A removable steel bumper lies on ballast plates at the tail of an indoor truck. One bracket on each side ties it to the truck's flank, so that it can't slide off.
- The flank is a flat upright plate with two M12 threads, one above the other, 25 and 65 mm below the underside of the bumper's shelf.
- The shelf is 12 mm plate. Its side arm starts 28 mm ahead of the threads and runs rearward, just outside the flank.
- The two weldments vary, so shims go between bracket and flank, and the holes need some play.
- The ballast carries the weight. Allow 2 kN lengthwise for a shunt.
- 600 pieces a year.

The bracket only has to join a horizontal plate to a vertical one, so a flat piece on edge will do: 8 mm S235, laser-cut, tumbled and welded under the shelf.

Its top edge is 170 mm long, which gives a long weld beside the flank. At the bolts it is 88 mm deep. Behind them it tapers to 12 mm, since no bolt needs the depth there.

Two holes of 13.5 mm leave 1.5 mm of play on the M12 bolts, for the spread between the weldments. If the joint slips, the 2 kN acts at the shelf, above both bolts, so the upper one takes 2,000 x 65 / 40 = 3,250 N. It bears with 3,250 / (12 x 8) = 34 MPa, which is little for S235. The lower corners have a radius of 10 mm, as they stick out where people walk.

The part in CadQuery (millimetres):

```python
"""Bumper tab, drawn from the side.

x runs rearward from the truck's front axle, and y up from the floor: the shelf's underside is at y = 193, the threads at x = 1468.
"""

import cadquery as cq

SHELF_Z = 193
TAB_X = 1440
TAB_T = 8

BUMPER_BOLTS = [(TAB_X + 28, z) for z in (128, 168)]

result = (
    cq.Workplane("XY")
    .polyline([(TAB_X, 105), (TAB_X + 70, 105), (TAB_X + 170, SHELF_Z - 12), (TAB_X + 170, SHELF_Z), (TAB_X, SHELF_Z)])
    .close()
    .extrude(TAB_T)
    .edges("|Z").edges("<Y")
    .fillet(10)
    .faces(">Z").workplane(origin=(0, 0, 0))
    .pushPoints(BUMPER_BOLTS)
    .hole(13.5)
)
```
